A heavy caster swivels on two tapered roller bearings in a housing that is welded into a box beam. Heights count from the top of the caster's fork. The lower bearing, 150 x 225 x 48 mm, has its cup's back at 68 mm; the upper one, 130 x 200 x 45 mm, at 94 mm. A 225 mm lip seal, 12 mm wide, sits below the lower bearing. The beam's plates meet the housing at 19 to 39 and 119 to 139 mm. Up to 183 kN act 210 mm off the axis. The caster's pin, with a nut of 165 mm diameter, reaches up to 161 mm inside the housing. Nothing may stand above 185 mm, and the top needs a bolted lid that clears the pin. Grease must get in from the side while the cart is in use. Design this housing, of which 60 are needed a year.

The off-centre load tilts the caster with 183 × 0.21 = 38 kN m, so the two cups need stiff, truly aligned seats.

The boss is a ring of S355, which welds well, rough turned from thick tube: 280 mm outside, from 6 to 165 mm above the fork. That leaves 27 mm of wall round the larger cup and enough length for both beam plates. Between the seats the bore narrows to 182 mm, which gives each cup a shoulder. The seats are 0.09 mm under the cups' size, for a press fit, and the lower one runs on to take the seal.

Welding would spoil finished seats. They are left with stock, then bored and ground in line after the beam is stress relieved; two 8.5 mm holes hold it down for that. Four M8 threads take the lid. A radial M12 port at 80 mm leads grease between the bearings.

CAD program (FreeCAD, mm):

```python
"""Swivel boss."""

import math
import FreeCAD as App
import Part
from FreeCAD import Vector

LOWER_Z = 20
LOWER_BEARING, SWIVEL_BEARING, CUP_Z = (150, 225, 48), (130, 200, 45), 94  # 32030 X and 32026 X back to back; heights above the fork
BOSS_D = 280
BOSS_LOW = 6
BOSS_HIGH = 165
CAP_PCD = 240
STUD_Z = 80
METRIC = {3: (0.5, 5.5, 2, 2.4), 4: (0.7, 7, 2.8, 3.2), 5: (0.8, 8, 3.5, 4.7), 6: (1, 10, 4, 5.2), 8: (1.25, 13, 5.3, 6.8), 10: (1.5, 16, 6.4, 8.4),
          12: (1.75, 18, 7.5, 10.8), 16: (2, 24, 10, 14.8), 24: (3, 36, 15, 21.5)}


def rod(d, z0, z1):
    return Part.makeCylinder(d / 2, abs(z1 - z0), Vector(0, 0, min(z0, z1)))


def tapped(d, depth, z=0):
    """A blind metric thread, drilled three pitches deeper."""
    thread = rod(d, z, z - depth)
    drill = rod(tap_drill(d), z, z - (depth + 3 * METRIC[d][0]))
    return thread.fuse(drill).removeSplitter()


def tap_drill(d):
    return {8: 6.8, 12: 10.2}.get(d, round(d - METRIC[d][0], 1))


def rims(part, *spots):
    """The circular edges about the Z axis at these (diameter, z)."""
    return [e for e in part.Edges if isinstance(e.Curve, Part.Circle)
            and any(abs(2 * e.Curve.Radius - d) < 0.01 and (e.Curve.Center - Vector(0, 0, z)).Length < 0.01 for d, z in spots)]


def ring_of(pcd, count, start=0):
    return [(pcd / 2 * math.cos(math.radians(start + 360 * k / count)), pcd / 2 * math.sin(math.radians(start + 360 * k / count))) for k in range(count)]


def facing(origin, z_dir):
    return App.Placement(Vector(*origin), App.Rotation(Vector(0, 0, 1), Vector(*z_dir)))


CUP_FIT = 0.09  # interference of a ring in its seat
CLAMP_D = 8.5
NIPPLE_TAP = 14
CAP_SPOTS, CAP_TAP, BOSS_BORE = ring_of(CAP_PCD, 4, 45), 14, SWIVEL_BEARING[1] - 18
LOWER_TOP, LOWER_SEAT, SWIVEL_SEAT = LOWER_Z + LOWER_BEARING[2], LOWER_BEARING[1] - CUP_FIT, SWIVEL_BEARING[1] - CUP_FIT
BOSS_SPOTS = ring_of((BOSS_D + LOWER_BEARING[1]) / 2, 2, 90)  # for the screws that hold the beam while its seats are bored
BOSS_STUD = facing((BOSS_D / 2, 0, STUD_Z), (1, 0, 0))

boss = rod(BOSS_D, BOSS_LOW, BOSS_HIGH)
boss = boss.cut(rod(LOWER_SEAT, BOSS_LOW, LOWER_TOP))
boss = boss.cut(rod(LOWER_BEARING[1] - 20, BOSS_LOW, LOWER_TOP + 4))
boss = boss.cut(rod(BOSS_BORE, BOSS_LOW, BOSS_HIGH))
boss = boss.cut(rod(SWIVEL_SEAT, CUP_Z, BOSS_HIGH)).removeSplitter()
boss = boss.makeChamfer(1, rims(boss, (BOSS_D, BOSS_LOW), (BOSS_D, BOSS_HIGH), (LOWER_SEAT, BOSS_LOW), (SWIVEL_SEAT, BOSS_HIGH)))
for x, y in CAP_SPOTS:
    boss = boss.cut(tapped(8, CAP_TAP, BOSS_HIGH).translated(Vector(x, y, 0)))
for x, y in BOSS_SPOTS:
    boss = boss.cut(rod(CLAMP_D, BOSS_LOW, BOSS_HIGH).translated(Vector(x, y, 0)))
# the grease hose leaves by the open end of the beam
for hole in (rod(12, -NIPPLE_TAP, 0), rod(tap_drill(12), -BOSS_D / 2, 0)):
    boss = boss.cut(hole.transformed(BOSS_STUD.toMatrix()))

result = boss.removeSplitter()
Part.show(result)
```
